A U-shaped bracket is wanted that swings round a robot servo and carries the next link. Datum: the output axis; the servo's near end is 23 mm from it and its sides are 23 mm to left and right.

- It bolts to a driven horn and a free idler, whose faces are 68 mm apart. Each has eight M3 threads on a 27 mm circle and a 17.7 mm centring disc. The horn's disc is screwed on after the bracket; the idler slides 1.5 mm inward, to let a leg over its 1 mm disc, and 0.4 mm outward, to suit the folded width.
- The servo is 54 mm deep; its front face lies 5 mm behind the horn's.
- A lead stands out from the near end to about 36 mm from the axis.
- It must swing 100° or more to each side of straight.
- The link bolts on with M3 pan screws, heads inside (5.6 × 2.4 mm), and its cables need a way through.
- Load: 25.5 N·m, all of it through the horn; the link hangs as near the axis as possible.
- Indoor use. Yearly number: 1,000.

I fold it from one laser-cut strip of 304, 1.9 mm thick: no welds, and no tool to pay off over 1,000 a year.

The web's outside is 41 mm from the axis. Its inside is then at 39.1 mm, about 3 mm clear of the lead. The screw heads come in to 36.7 mm and still clear the servo's side by at least 0.6 mm at 120°, well past the 100° asked.

The strip is 36 mm wide and its leg ends are round. Just beyond the screws of the driven leg, 25.5 N·m gives at most 25,500 / (1.9 × 36² / 6) = 62 MPa.

Each leg has an 18 mm bore over the centring disc and eight 3.4 mm holes. The web has another 18 mm bore for cables.

The link's four holes are 27 × 58.4 mm apart. That puts the heads hard by the bends, where the legs stiffen the web, so a stall doesn't dish it. So close to a bend, holes cut in the flat would be drawn out of shape; they are drilled after folding.

The model, in build123d:

```python
"""Swing bracket. About the output axis, midway between its legs; the web lies toward -x."""

import math
from build123d import *

CLEARANCE = {2: 2.2, 3: 3.4}
PAN_HEADS = {2: (4, 1.6), 3: (5.6, 2.4)}  # ISO 7045, diameter and height
HORN_D = 36
HORN_CIRCLE, HORN_HOLES = 27, 8
SPAN = 68  # over horn and idler, which leaves the lead 9 between the case and the rear leg
SHEET, BEND_R = 1.9, 2
SWING_REACH, BRACKET_BORE = 41, 18
WEB_HOLE_INSET = BEND_R + PAN_HEADS[3][0] / 2  # the heads lie hard by the bends, so that a stall doesn't dish the web
SWING_WEB_HOLES = (HORN_CIRCLE, SPAN - 2 * WEB_HOLE_INSET)


def channel(web_x, tip_x, inside):
    """The side view of a U of sheet: the web's outside, the legs' ends and the width between the legs."""
    way = math.copysign(1, web_x - tip_x)
    with BuildSketch(Plane.XZ) as side:
        for less, radius, mode in ((0, BEND_R + SHEET, Mode.ADD), (SHEET, BEND_R, Mode.SUBTRACT)):
            with BuildSketch(mode=mode) as block:
                with Locations(((web_x - way * less + tip_x) / 2, 0)):
                    Rectangle(abs(web_x - tip_x) - less, inside + 2 * (SHEET - less))
                fillet(block.vertices().group_by(Axis.X)[-1 if way > 0 else 0], radius)
    return side.sketch


def horn_pattern():
    """The bore and the eight holes that go on a horn."""
    with BuildSketch() as pattern:
        Circle(BRACKET_BORE / 2)
        with PolarLocations(HORN_CIRCLE / 2, HORN_HOLES):
            Circle(CLEARANCE[3] / 2)
    return pattern.sketch


def web_pattern(across, along):
    """Four holes for a link of the robot, and a bore for its cables."""
    with BuildSketch() as pattern:
        Circle(BRACKET_BORE / 2)
        with GridLocations(across, along, 2, 2):
            Circle(CLEARANCE[3] / 2)
    return pattern.sketch


with BuildPart() as bracket:
    extrude(channel(-SWING_REACH, HORN_D / 2, SPAN), HORN_D / 2, both=True)
    with BuildSketch():
        Circle(HORN_D / 2)
        Rectangle(SWING_REACH, HORN_D, align=(Align.MAX, Align.CENTER))
    extrude(amount=SPAN, both=True, mode=Mode.INTERSECT)
    extrude(horn_pattern(), SPAN, both=True, mode=Mode.SUBTRACT)
    with BuildSketch(Plane.YZ.offset(-SWING_REACH)):  # for the next link of the robot
        add(web_pattern(*SWING_WEB_HOLES))
    extrude(amount=SHEET, mode=Mode.SUBTRACT)

result = bracket.part
```
